Two cheeks of a dribbler frame, with their inner faces 71 mm apart, need a member between them that also carries the dribbler's motor and meets two rubber buffers. From the frame's pivot axis as datum (x forward, z up, y to the left of the middle), the buffers touch it from behind at x = −13.5, z = 19.5, y = ±7.5, with 510 N between them in a hard pass, and the aluminium bar that holds them has its front face at x = −15.5, from z = 14 to 25 and y = −20 to 20, flush with the 5 mm arms at its ends, which reach y = ±25; the cheeks have M2.5 holes at (−11, 29), (−4.5, 16.5) and (2, 16.5) and 2 mm dowels at (−11, 25) and (−1.25, 16.5), and the motor's bracket has M2.5 threads in its back at x = −8.5, y = −20.5, z = 22 and 28.3. The frame swings back up to 5.5°, and at both ends a spinning motor rotor reaches x = −14.2 at z = 14 and falls away above; a wire duct hangs below on M2 screws at x = −4.5, y = ±13.5, and eight bars a year are needed.

An L section suits both jobs: a 5 mm upright for the bracket, and a 5 mm ledge, 18 mm deep, at the height of the buffers. I mill it from 7075. The ledge alone takes the pass: 255 N × 28 mm = 7,100 N mm on 5 × 18² / 6 = 270 mm³, or 26 MPa.

Each end has three M2.5 threads and two dowel holes. The dowels set the cheeks' places, which screws in clearance holes would not.

The lower rear edge is bevelled 2.5 mm, and 4.5 mm over the last 7 mm at each end. Without that larger bevel the bar would just touch the rotors at 5.5°.

The middle does not clear the bar behind it at x = −15.5. At 5.5° and z = 25 the upright's rear face would lie (13.5 + 25 sin 5.5°) / cos 5.5° = 16.0 mm behind the pivot, 0.5 mm into the bar that holds the buffers; the two meet at 4.5°. I ask that bar's designer to set it 1 mm further back before the frame is made, to x = −16.5, together with the whole upper ends of its arms, front and rear faces and bar screw holes alike, which the upright would strike as well, and with its buffer pockets 3 mm deep instead of 4, so that the buffers stay where they are and 0.5 mm is left free. The upright stays flat and 5 mm thick to suit: a relief in its rear face would have to spare the buffers' seats and sink the bracket's screws deeper.

The bracket's screws are countersunk in the rear face. The ledge is tapped M2 for the duct. Two windows, a small notch and four spare holes are cut in the upright.

The model, in CadQuery:

```python
"""Cross bar."""

from math import radians, tan
import cadquery as cq

CLEAR = {1.6: 1.8, 2: 2.4, 2.5: 2.9, 3: 3.4}  # clearance holes
PITCH = {1.6: 0.35, 2: 0.4, 2.5: 0.45, 3: 0.5, 4: 0.7, 8: 1}  # M8 is the fine thread
SUNK_HEAD = 2.24  # ISO 10642: head diameter over thread diameter
TAP_DEPTH = {2: 4.8, 2.5: 5.8, 3: 5.8}  # full thread in a blind hole
CHEEK_Y = 35.5
BAR_X, BAR_T, BAR_TOP, BAR_BEVEL, LEDGE_X, LEDGE_Z, LEDGE_T = -13.5, 5, 32, 2.5, 4.5, 14, 5
BAR_END_BEVEL, BAR_END_L = 4.5, 7  # clears the front rotors when a hard pass throws the frame against its stops
BAR_SCREWS = ((BAR_X + BAR_T / 2, 29), (-4.5, LEDGE_Z + LEDGE_T / 2), (2, LEDGE_Z + LEDGE_T / 2))
BAR_DOWELS = ((BAR_X + BAR_T / 2, 25), ((BAR_SCREWS[1][0] + BAR_SCREWS[2][0]) / 2, LEDGE_Z + LEDGE_T / 2))
DOWEL_D, DOWEL_L, DOWEL_OUT, DOWEL_PLAY, DOWEL_ROOM = 2, 8, 2.5, 0.02, 1.2
BAR_WINDOWS, BAR_WINDOW_Z, BAR_WINDOW_H = ((-12, 2), (9, 28)), 27, 4.5
BAR_SPARE_Y, BAR_SPARE_D, BAR_NOTCH_Y, BAR_NOTCH_W, BAR_NOTCH = (-15, 5.5), 2.5, -25.4, 3.3, 2.5
BRACKET_Y = -24
BRACKET_T = 7
BRACKET_SCREW_Z = (22, 28.3)
DUCT_SCREW = (-4.5, 13.5)


def both_sides(points):
    return [(x, side * y) for side in (1, -1) for x, y in points]


def turned(profile):
    """A turned piece along y, from (diameter, y) corners; y = 0 lies on the bar's end face."""
    return (
        cq.Workplane("XY", origin=(0, CHEEK_Y, 0))
        .polyline([(d / 2, y) for d, y in profile])
        .close()
        .revolve(360, (0, 0, 0), (0, 1, 0))
    )


def drilled(diameter, depth):
    """A blind hole with its drill's point, from the end face inward."""
    return turned([(0, 0), (diameter, 0), (diameter, -depth), (0, -depth - diameter / 2 * tan(radians(20)))])


def hole_depth(size):
    """Depth of the tapping drill's full diameter."""
    return TAP_DEPTH[size] + 1.6 * PITCH[size]


def tapped(size):
    """A blind tapped hole from the end face inward, the thread at its major diameter."""
    thread, core, depth = TAP_DEPTH[size], size - PITCH[size], hole_depth(size)
    return turned([(0, 0), (size, 0), (size, -thread), (core, -thread), (core, -depth), (0, -depth - core / 2 * tan(radians(20)))])


BAR_SPARES = [(z, y) for y in BAR_SPARE_Y for z in BRACKET_SCREW_Z]


def end_bevel():
    """The corner that is cut from each end of the cross bar, at its lower rear edge."""
    return [(BAR_X, LEDGE_Z), (BAR_X + BAR_END_BEVEL, LEDGE_Z), (BAR_X, LEDGE_Z + BAR_END_BEVEL)]


front, ledge = BAR_X + BAR_T, LEDGE_Z + LEDGE_T
shape = [(BAR_X, LEDGE_Z + BAR_BEVEL), (BAR_X + BAR_BEVEL, LEDGE_Z), (LEDGE_X, LEDGE_Z), (LEDGE_X, ledge), (front, ledge), (front, BAR_TOP),
         (BAR_X, BAR_TOP)]
hole = tapped(2.5)
dowel_hole = drilled(DOWEL_D + DOWEL_PLAY, DOWEL_L - DOWEL_OUT + DOWEL_ROOM / 2)
corner = cq.Workplane("XZ", origin=(0, CHEEK_Y, 0)).polyline(end_bevel()).close().extrude(BAR_END_L)

bar = cq.Workplane("XZ").polyline(shape).close().extrude(CHEEK_Y, both=True)
bar = bar.cut(corner).cut(corner.mirror("XZ"))

for start, end in BAR_WINDOWS:
    window = (
        cq.Workplane("YZ", origin=(BAR_X, (start + end) / 2, BAR_WINDOW_Z))
        .rect(end - start, BAR_WINDOW_H)
        .extrude(BAR_T)
        .edges("|X")
        .fillet(1.7)
    )
    bar = bar.cut(window)

rear = cq.Workplane("ZY", origin=(BAR_X, 0, 0))
bar = (
    bar.copyWorkplane(rear)
    .pushPoints([(z, BRACKET_Y + BRACKET_T / 2) for z in BRACKET_SCREW_Z])
    .cskHole(CLEAR[2.5], 2.5 * SUNK_HEAD, 90, depth=BAR_T)
)

for tool, places in ((hole, BAR_SCREWS), (dowel_hole, BAR_DOWELS)):
    for x, z in places:
        placed = tool.translate((x, 0, z))
        bar = bar.cut(placed).cut(placed.mirror("XZ"))

bar = bar.copyWorkplane(rear).pushPoints(BAR_SPARES).hole(BAR_SPARE_D, BAR_T)

notch = (
    cq.Workplane("YZ", origin=(BAR_X, BAR_NOTCH_Y, BAR_TOP))
    .slot2D(2 * BAR_NOTCH, BAR_NOTCH_W, 90)
    .extrude(BAR_NOTCH)
)
duct_holes = (
    cq.Workplane("XY", origin=(0, 0, LEDGE_Z))
    .pushPoints(both_sides([DUCT_SCREW]))
    .circle(2 / 2)
    .extrude(LEDGE_T)
)

result = bar.cut(notch).cut(duct_holes)
```
